- Retains a track wheel under its centre screw and forms the visible blue middle of the wheel.
- Datum: the washer's seating plane, z outward, mm.
- Screw: M3 × 8 cap head, 5.5 diameter, 3 high, tightened to 1 N m (about 1.7 kN). At least 6 of it must reach past the datum.
- On four wheels it seats on a fixed axle end of 6 diameter. A bearing lies 0.25 below the datum and can move out to it: inner ring 7.2 across, turning flange 11.2 across. Only the inner ring may be touched.
- On two wheels it clamps a flat aluminium disc round a 5 hole.
- The track's edge is 10.7 beyond the datum; stay inside it.
- Outdoor use in fair weather.
- 6,000 a year for 1,000 robots.

The same washer has to retain a bearing on some wheels and clamp a disc on others. A foot 7 mm across does both. It overlaps the 6 mm axle end to catch the inner ring, and on the disc it bears between 5 and 7 mm diameter, at 1700 / 18.8 = 90 MPa.

The foot is 0.3 mm high, so the 10 mm rim above it stays clear of the turning flange, even when the wheel has moved fully outward. The rim also shades the bearing from grit.

A 5.8 mm recess takes the screw head. Its floor is 1.3 mm thick, which leaves 6.7 mm of the screw beyond the seat. The cone tapers to 6.8 mm at 3.8 mm height, and the head stands 0.5 mm proud of it.

Turned from 6061-T6 bar and parted off in one chucking, it needs no second operation before it is anodised blue.

CAD program (CadQuery, mm):

```python
"""Cone washer."""

import cadquery as cq

AXLE_COLLAR_D = 7
CONE_D, CONE_TOP_D, CONE_H, CONE_RIM_H, CONE_FOOT_H = 10, 6.8, 3.8, 0.5, 0.3
CONE_BORE_D, CONE_FLOOR, CONE_HOLE_D = 5.8, 1.3, 3.2


def turned(profile):
    """Revolve a half section of (r, z) points about z."""
    return cq.Workplane("XZ").polyline(profile).close().revolve(360, (0, 0), (0, 1))


profile = [(CONE_HOLE_D / 2, 0), (AXLE_COLLAR_D / 2, 0), (AXLE_COLLAR_D / 2, CONE_FOOT_H), (CONE_D / 2, CONE_FOOT_H), (CONE_D / 2, CONE_FOOT_H + CONE_RIM_H),
           (CONE_TOP_D / 2, CONE_H), (CONE_BORE_D / 2, CONE_H), (CONE_BORE_D / 2, CONE_FLOOR), (CONE_HOLE_D / 2, CONE_FLOOR)]
washer = turned(profile)

result = washer
```
